- One of two shells that close round the front tube of a drain cleaner and carry its tilting feed handle.
- Datum: the handle's pivot axis, at the middle plane where the shells meet. The cable's axis is 15 mm above.
- Tube: 44.2 mm wide, its top 34.5 mm above the datum. The shells start at a 49 mm disc 64 mm ahead and may lap over a 52 mm collar, 47 to 57 mm behind.
- Handle head: 32.8 mm radius, reaching 22.2 mm from the middle plane. The 32 mm wide grip, 46 mm from front to back, leaves downwards and tilts 10.2 degrees each way.
- A sprung 5 mm ball in the head, 23.7 mm below the pivot, must find its neutral place here. It can reach 23.4 mm from the middle plane.
- Pivot: an 8 mm bush that ends 25 mm from the middle plane, with a 12 mm washer and M6 socket screw on this side.
- The pivot pulls down with up to 160 N, plus 40 N fore and aft from the hand, shared by both shells.
- Wet hands, knocks. 60,000 a year.

The handle's head decides the form: a shell round the tube, with a disc of 36 mm radius bulging out below it. The disc's inner face is 22.5 mm from the middle, so the head turns with 0.3 mm of play.

I mould it in PA6 with 30% glass, 2.5 mm thick and 4 mm in the raised panel on its side, as an open half that draws sideways. The bush passes through an 8.15 mm hole. Half of the pivot's 165 N on 8 x 2.5 mm is about 4 MPa. The washer bears on the bush's end, so tightening the screw does not pinch the handle. A raised collar shields the screw head's lower half.

A conical dimple, 3.8 mm wide, lets the ball drop in by 0.87 mm and marks neutral.

The ends are cut to fit the tube, so the shell hangs on it and cannot turn. Four bosses take the screws from the other shell, and short spigots on them line the two up. A wide notch below clears the swinging grip.

The part in CadQuery (millimetres):

```python
"""Left cover.

X runs backwards along the cable's axis, Z is up, and the shells meet at y = 0.
The brief's datum, the handle's pivot at the middle plane, is at (-113, 0, -15).
"""

from math import acos, copysign, cos, radians, tan
import cadquery as cq

WALL, RIB, DRAFT, FINE, PLAY = 2.5, 1.3, 1.5, 0.5, 0.15
PILOT, BOSS = 3.2, 8.4  # for 3.9 mm tapping screws
CONE_X = -66
ARCH = [(22, -5), (22.1, 0), (21.8, 9, 8), (12, 19.5, 8), (-12, 19.5, 8), (-21.8, 9, 8), (-22.1, 0), (-22, -5)]  # y, z
PIVOT_X = -113
PIVOT_Z = -15
COVER = [(-177, 17), (-176.4, 27.3), (-171, 31.8, 2), (-80, 32), (-72, 33.5), (-64, 33.5, 3), (-58.5, 29), (-57.5, 17)]
COVER_RIBS, STRIPE = (-145, -126, -107), [(-162, 10.5, 4), (-68, 28), (-68, -14), (-160, -14, 6), (-166, 0, 8)]
COVER_FLAT = [(-132, -14), (-124, -2, 6), (-73, 8.5, 6), (-64, 15), (-50, 15), (-50, -4), (-94, -7, 2), (-96, -14)]
COVER_CUPS = [(-153.5 + 18.3 * k, 1 + 3.6 * k) for k in range(4)]
COVER_SCREWS = [(-160, 25.6), (-71, 25.6), (-160, -21), (-71, -23)]
DISC_R = 36
DISC_HALF = 25
BUSH_D = 8
BALL_Z = -38.7


def side(depth=0):
    return cq.Workplane("XZ", origin=(0, -depth, 0))


def outline(points, sketch, wall=0, taper=0, drawn=0):
    """A closed line through (u, v[, corner radius]), drawn in by wall; its corners leave room for a taper.

    drawn moves the finished line further in, as at the far end of the taper.
    """
    spots = [cq.Vector(*p[:2], 0) for p in points]
    hand = copysign(1, sum(a.cross(b).z for a, b in zip(spots, spots[1:] + spots[:1])))
    corners = []
    for before, at, after, point in zip(spots[-1:] + spots, spots, spots[1:] + spots[:1], points):
        a, b = (at - before).normalized(), (after - at).normalized()
        at = at + cq.Vector(0, 0, hand).cross(a + b) * ((wall + drawn) / (1 + a.dot(b)))
        if len(point) == 2:
            corners.append([at])
            continue
        convex = copysign(1, hand * a.cross(b).z)
        r = max(point[2] - wall * convex, 0.4, 0.3 + taper * convex) - drawn * convex
        half = acos(a.dot(b)) / 2
        middle = at + (b - a).normalized() * (r * (1 / cos(half) - 1))
        corners.append([at - a * (r * tan(half)), middle, at + b * (r * tan(half))])
    last = corners[-1][-1]
    sketch = sketch.moveTo(last.x, last.y)
    for start, *arc in corners:
        sketch = sketch.lineTo(start.x, start.y)
        if arc:
            sketch = sketch.threePointArc(*arc)
    return sketch.close()


def oblong(u, v, length, height, *corner):
    return [(u + i * length / 2, v + j * height / 2, *corner) for i, j in ((-1, -1), (1, -1), (1, 1), (-1, 1))]


def prism(points, depth, height, draft=DRAFT, wall=0):
    """An extrusion from the side that narrows by draft; with wall, the room inside it."""
    wall, taper = wall / cos(radians(draft)), height * tan(radians(draft))
    start = outline(points, side(depth), wall, taper)
    if not draft:
        return start.extrude(height)
    end = outline(points, side(depth + height), wall, taper, taper)
    return cq.Workplane(obj=cq.Solid.makeLoft([start.val(), end.val()], True))


def peg(u, v, d, depth, height, draft=FINE):
    """A round prism."""
    far_r = d / 2 - height * tan(radians(draft))
    return cq.Workplane(obj=cq.Solid.makeCone(d / 2, far_r, height, cq.Vector(u, -depth, v), cq.Vector(0, -1, 0)))


def ring(points, wall=0):
    return outline(points, cq.Workplane("XY"), wall).revolve(360, (0, 0, 0), (1, 0, 0))


def turned(profile, wall=0):
    """A solid of revolution about X; with wall, the room inside it."""
    return ring([(profile[0][0], -wall), *profile, (profile[-1][0], -wall)], wall)


def on_pivot(solid):
    """Turns a solid of revolution from the X axis onto the pivot."""
    return solid.rotate((0, 0, 0), (0, 0, 1), -90).translate((PIVOT_X, 0, PIVOT_Z))


def block(x0, x1, y0, y1, z0, z1):
    return cq.Workplane("XY", origin=(x0, y0, z0)).box(x1 - x0, y1 - y0, z1 - z0, centered=False)


NEAR = block(-300, 400, -150, 0, -300, 150)


def cover_body(wall):
    body = turned(COVER, wall)
    if not wall:
        (x0, z0, _), (x1, z1), *_ = STRIPE
        band = prism([(x0, z0 - 2), (x1, z1 - 2), (x1, 40), (x0, 40)], -2, 40)
        for x in COVER_RIBS:
            body = body.union(ring([(x - 6.5, 31), (x - 4, 33.3), (x + 4, 33.3), (x + 6.5, 31)]).intersect(band))
        body = body.union(turned([(-170, 33.5), (-66, 33.5)]).intersect(prism(STRIPE, 10, 30, 8)))
    body = body.cut(prism(COVER_FLAT, DISC_HALF + 3.5 - wall, 9, -25, -wall * 0.5))
    body = body.cut(prism(oblong(PIVOT_X, PIVOT_Z - 12, 2 * DISC_R - 5, 28), DISC_HALF - wall, 12, -20, -wall * 0.5))
    disc = turned([(-4, DISC_R + 0.4), (DISC_HALF - 2.5, DISC_R - 0.2), (DISC_HALF, DISC_R - 3)], wall)
    body = body.union(on_pivot(disc).intersect(block(-200, 0, -50, 9, -60, 0)))
    for x, z in COVER_CUPS:
        body = body.cut(peg(x, z, 8.5 + 1.4 * wall, DISC_HALF + 4 - wall * 0.8, 8, -15))
    return body


def cover_notches():
    """Openings in the seam, for the tube and the handle."""
    return [
        outline(ARCH, cq.Workplane("YZ", origin=(-180, 0, 0)), -PLAY).extrude(118),
        turned([(-180, 18), (-62, 18)]),
        turned([(CONE_X - 0.3, 26.1), (-50, 26.1)]),
        prism(oblong(PIVOT_X, PIVOT_Z - 32, 62, 26), -1, 18),
    ]


def cover_window():
    return prism(oblong(-57, 6, 16, 15, 2), 20, 20, -DRAFT)


boss = ring([
    (DISC_HALF - 1, 6.6), (DISC_HALF + 5, 7), (DISC_HALF + 5, 9.5), (DISC_HALF + 1.6, 10.5),
    (DISC_HALF + 1.6, 13), (DISC_HALF + 3.8, 13.8, 0.8), (DISC_HALF + 3.8, 16, 0.8), (DISC_HALF - 1, 17.5),
])
cover = cover_body(0).union(on_pivot(boss))
cover = cover.cut(peg(PIVOT_X, PIVOT_Z, 13.3, DISC_HALF, 9, -DRAFT))

# the room inside, around the screw bosses, a rib and the pivot
inside = cover_body(WALL)
for x, z in COVER_SCREWS:
    inside = inside.cut(peg(x, z, BOSS, 0, 34, -FINE).cut(peg(x, z, PILOT + 0.1, 0, 34)))
inside = inside.cut(prism(oblong(CONE_X - 1.3, 0, RIB, 80), 0, 40, -FINE))
inside = inside.cut(peg(PIVOT_X, PIVOT_Z, 18, DISC_HALF - WALL, 6, -DRAFT))
cover = cover.cut(inside).intersect(NEAR)

for notch in cover_notches():
    cover = cover.cut(notch)
cover = cover.cut(cover_window())
cover = cover.cut(side(20).moveTo(PIVOT_X, PIVOT_Z).circle((BUSH_D + 0.15) / 2).extrude(9))
cover = cover.cut(peg(PIVOT_X, BALL_Z, 3.8, DISC_HALF - WALL, 1, 35))  # the ball rests here in neutral
cover = cover.cut(prism(oblong(PIVOT_X, PIVOT_Z - 30, 0.8, 4), DISC_HALF - 0.3, 1, 0))  # index tick

# spigots locate the two halves
spigots = side().pushPoints(COVER_SCREWS).circle(6 / 2).extrude(-1.5)
spigots = spigots.cut(side().pushPoints(COVER_SCREWS).circle((PILOT + 0.1) / 2).extrude(-2))
cover = cover.union(spigots)

result = cover
```
